- Shields the top edge of a hand pipette's head from daily knocks on hood sashes.
- Datum: where the seam between cover and handle crosses the pipette's axis. The seam rises 8.7° towards the front, the top face 3°.
- Goes over the plastic cover. At the seam the cover has a back of R13.85, centred 0.9 behind the axis, and a nose of R9.45, centred 22.3 ahead, joined by flanks of R69.5. At 7.6 up these are R12.05 and R9.05, the nose now centred 22.0 ahead, with a top edge rounded 2.4.
- The cover's middle panel stands up to 8.0 and must stay flush and visible: back R8.7, nose R5.7.
- The handle leaves a notch 4.6 wide and 0.5 deep below the seam at the front and back ends.
- Must stay on the cover when the cover is taken off.
- Ethanol wipes, steam at 121 °C; 20,000 a year.

Knocks, ethanol and steam point to stainless 304, and a thin shell of even wall is press work: blanked, drawn twice, pierced, trimmed and polished. The room between the cover and a flush top takes 0.4 mm sheet.

The band is widest at the seam, so it comes off the punch. Its top corner is 2.8 mm outside and 2.4 mm inside, six times the sheet, which draws without tearing. The opening in the top leaves a 3.8 mm rim and clears the cover's panel by 0.1 mm all round.

No screws or glue are needed. Two tabs, 4 mm wide, hang from the front and back ends. They are folded in under the cover's edge and end 1.9 mm inside the outline. At 0.4 mm thick they lie within the handle's 0.5 mm notches, so the seam still closes.

The model, in build123d:

```python
"""Edge guard."""

from functools import cache
from math import acos, cos, sin
from build123d import *

SEAM = (14.4, 10, -22.3)
CROWN = (12.6, 9.6, -22)
FLANK_R = 70
BACK_X = 0.9
Z_SEAM = 216.7
Z_CROWN = 224.7
SEAM_TILT = 8.7
CROWN_TILT = 3
GUARD_T, GUARD_R, GUARD_RIM, TAB_W, TAB_L = 0.4, 2.8, 3.8, 4, 1.9
SEAM_PLANE = Plane.XY.rotated((0, SEAM_TILT, 0))
CROWN_PLANE = Plane(Pos(Z=Z_CROWN - Z_SEAM) * Rot(Y=CROWN_TILT))


def outline(plane, size, inset=0.0):
    """The head in plan: a round back and a round nose, joined by two flank arcs."""
    back_r, nose_r, nose_x = size
    span, a, b = BACK_X - nose_x, FLANK_R - back_r, FLANK_R - nose_r
    turn = acos((a * a + span * span - b * b) / (2 * a * span))
    centre = Vector(BACK_X - a * cos(turn), -a * sin(turn))
    p, q = (centre + (Vector(x, 0) - centre).normalized() * (FLANK_R - inset) for x in (BACK_X, nose_x))
    with BuildSketch(plane) as plan:
        with BuildLine():
            ThreePointArc(p, (BACK_X + back_r - inset, 0), (p.X, -p.Y))
            RadiusArc((p.X, -p.Y), (q.X, -q.Y), FLANK_R - inset)
            ThreePointArc((q.X, -q.Y), (nose_x - nose_r + inset, 0), q)
            RadiusArc(q, p, FLANK_R - inset)
        make_face()
    return plan.sketch


@cache
def hood(inset=0.0, play=0.0):
    """The head above the seam, with its origin in the seam. Play narrows its sides only."""
    with BuildPart() as body:
        loft([outline(SEAM_PLANE, SEAM, inset + play), outline(CROWN_PLANE.offset(-inset), CROWN, inset + play)], ruled=True)
        fillet(body.faces().sort_by(Axis.Z)[-1].edges(), max(GUARD_R - inset, 0.6))
    return body.part


def guard_band():
    with BuildPart() as band:
        add(hood())
        add(hood(GUARD_T), mode=Mode.SUBTRACT)
        extrude(outline(CROWN_PLANE.offset(-1), CROWN, GUARD_RIM), 2, dir=(0, 0, 1), mode=Mode.SUBTRACT)
    return band.part


with BuildPart() as guard:
    extrude(outline(SEAM_PLANE, SEAM), GUARD_T, dir=-SEAM_PLANE.z_dir)  # two tabs, folded under the cover
    extrude(outline(SEAM_PLANE, SEAM, TAB_L), GUARD_T, dir=-SEAM_PLANE.z_dir, mode=Mode.SUBTRACT)
    Box(80, TAB_W, 30, mode=Mode.INTERSECT)
    add(guard_band())

result = guard.part
```
